- Carries the front of an electronics housing and the two pivots of a guard cage. Datum: deck top, centreline and the housing's front face; x runs aft.
- Housing: 210 mm wide, underside 25 mm up, front cap 16 mm thick. The cap has two M6 threads underneath, at x 8, 80 mm to each side.
- Deck: M6 threads at x 11, 118 mm to each side.
- Cage plates: inner faces 140 mm to each side, pivoting at x 5, 26 mm up, on M8 screws.
- Fully open, a 10 mm screw head inside each plate must be stopped with its centre at x 26, 46 mm up.
- Loads: 555 N at each pivot, and half of a 15 kg housing.
- Salt water. 25 a year.

Housing, pivots and stops lie so close together that one bar can serve all three and keep them in line. I saw it from 6061 flat bar, 30 × 50 mm and 279.4 mm long, which leaves 0.3 mm beside each cage plate.

A seat 222 mm wide is milled down to 25 mm height for the housing. In front of it an 8.5 mm wall remains, 0.5 mm clear of the cap. Countersunk M6 screws come up from below, so the housing is fixed before the sill goes onto the deck.

The ends keep their full 50 mm. They take the long deck screws and the M8 pivot threads, 13.5 mm deep. Their rear face, at x 21, is where the cage's screw heads come to rest. A bar less than 44 mm high would let the heads pass over it.

The part in CadQuery (millimetres):

```python
"""Cage sill. The housing's front face, the brief's x 0, lies at x -319 here; z 0 is the deck top."""

import cadquery as cq

PITCH = {3: 0.5, 4: 0.7, 5: 0.8, 6: 1, 8: 1.25, 10: 1.5, 12: 1.75}
CLEAR = {3: 3.4, 4: 4.5, 5: 5.5, 6: 6.6, 8: 9, 10: 11}
TRAY_W = 304
DECK_Z = 394
CAGE_T = 12
CAGE_IN = TRAY_W / 2 - CAGE_T
CAGE_BOLT_AT = (-314, 420)
CAGE_PLAY = 0.3
SILL_X = (-328, -298)
SILL_H = 50
CRADLE_SCREW_Y = 118
HOUSING_SCREW_Y = 80
HOUSING_X, HOUSING_W, HOUSING_H, HOUSING_Z, HOUSING_CAP_T = (-319, 125), 210, 154, 496, 16
CRADLE_H = HOUSING_Z - HOUSING_H / 2 - DECK_Z


def tap_drill(d):
    return round(d - PITCH[d], 1)


def tap(body, face, origin, d, depth):
    """Blind threads, drilled three pitches deeper."""
    return (
        body.faces(face)
        .workplane(origin=origin)
        .cboreHole(tap_drill(d), d, depth, depth=depth + 3 * PITCH[d])
    )


def countersink(body, face, origin, points, d):
    """Clearance holes for ISO 10642 heads."""
    return (
        body.faces(face)
        .workplane(origin=origin)
        .pushPoints(points)
        .cskHole(CLEAR[d], 2 * 1.12 * d, 90)
    )


def panel(x0, x1, y0, y1, z, height):
    return (
        cq.Workplane("XY", origin=(0, 0, z))
        .center((x0 + x1) / 2, (y0 + y1) / 2)
        .rect(x1 - x0, y1 - y0)
        .extrude(height)
    )


SILL_SCREW_X = SILL_X[1] - 10


def sill_seat():
    return (
        panel(HOUSING_X[0] - 0.5, SILL_X[1] + 8, -HOUSING_W / 2 - 6, HOUSING_W / 2 + 6, CRADLE_H, SILL_H)
        .edges("|Z")
        .fillet(6)
    )


half = CAGE_IN - CAGE_PLAY
sill = panel(*SILL_X, -half, half, 0, SILL_H).cut(sill_seat())
sill = (
    sill.faces(">Z")
    .workplane(origin=(SILL_SCREW_X, 0, SILL_H))
    .pushPoints([(0, s * CRADLE_SCREW_Y) for s in (-1, 1)])
    .hole(CLEAR[6])
)
sill = countersink(
    sill, "<Z", (HOUSING_X[0] + HOUSING_CAP_T / 2, 0, 0), [(0, s * HOUSING_SCREW_Y) for s in (-1, 1)], 6
)
for face, s in (("<Y", -1), (">Y", 1)):
    sill = tap(sill, face, (CAGE_BOLT_AT[0], s * half, CAGE_BOLT_AT[1] - DECK_Z), 8, 13.5)

result = sill
```
